The dust spout of a cutter hood has to come off the hood's side wall. This part sits between the two and stays on the spout.

- Datum: the centre of the 95 mm round opening in the upright hood wall.
- The wall has M5 threads at 54 mm to each side of the datum, 54 mm above and 54 mm below it: four in all.
- The wall is flat for 83 mm to each side, 84 mm upward and 71 mm downward.
- The spout is a tube, 100 mm outside and 96 mm inside, that leaves the wall at 25 degrees upward. Its cut end is 110 mm high and 100 mm wide.
- A dragging hose pulls sideways with 100 N (assumed), 95 mm out from the wall.
- Air and wood chips pass from the hood into the spout.
- 120 a year.

What is needed is a flat face for a slanting tube, with room for its weld and four screws. A 3 mm plate of mild steel S235, laser-cut with all its holes, is enough and welds to the tube.

The plate is 130 mm square. The tube's cut end is 110 mm high, so about 10 mm stays above and below it for the weld. The screw holes lie 11 mm from the edges, and the plate stays within the flat part of the wall.

The opening is 95 mm, like the one in the wall. The tube is 96 mm wide inside, so the one step in the chips' path widens and does not catch them.

The screw holes are 5.5 mm. The hose's pull makes 100 N x 95 mm = 9.5 N·m, which two screws take over 108 mm with 44 N each.

CAD program (build123d, mm):

```python
"""Spout flange."""

import math
from functools import cache
from build123d import *

CLEAR = {4: 4.5, 5: 5.5, 6: 6.6, 8: 9, 10: 11, 12: 13.5, 16: 17.5}  # ISO 273 clearance holes
SHEET = 3
THIN_SHEET = 2
SPOUT_D = 100
SPOUT_FLANGE, SPOUT_SCREWS = 130, 108
X, Y, Z = Vector(1, 0, 0), Vector(0, 1, 0), Vector(0, 0, 1)


def about(width, middle=0):
    return middle - width / 2, middle + width / 2


def outline(plane, points):
    """A closed polygon on a plane; a third number rounds that corner."""
    with BuildSketch(plane) as sketch:
        with BuildLine():
            Polyline(*[p[:2] for p in points], close=True)
        make_face()
        for u, v, radius in (p for p in points if len(p) == 3):
            fillet(sketch.vertices().sort_by_distance((u, v, 0))[0], radius)
    return sketch.sketch


def across(axis, level):
    """The plane square to an axis, whose points are (y, z), (x, z) or (x, y)."""
    return {X: Plane.YZ.offset(level), Y: Plane.XZ.offset(-level), Z: Plane.XY.offset(level)}[axis]


def prism(axis, span, points, mode=Mode.ADD, draft=0):
    """An outline extruded over a span of an axis."""
    extrude(outline(across(axis, span[0]), points), abs(span[1] - span[0]), dir=axis * math.copysign(1, span[1] - span[0]), taper=draft, mode=mode)


def corners(u, v, radius):
    return [(u[0], v[0], radius), (u[1], v[0], radius), (u[1], v[1], radius), (u[0], v[1], radius)]


SPOUT_HOLE = SPOUT_D - 2 * THIN_SHEET - 1


@cache
def make_spout_flange():
    with BuildPart() as flange:
        prism(Z, (0, SHEET), corners(about(SPOUT_FLANGE), about(SPOUT_FLANGE), 10))
        Hole(SPOUT_HOLE / 2)
        with GridLocations(SPOUT_SCREWS, SPOUT_SCREWS, 2, 2):
            Hole(CLEAR[5] / 2)
    return flange.part


result = make_spout_flange()
```
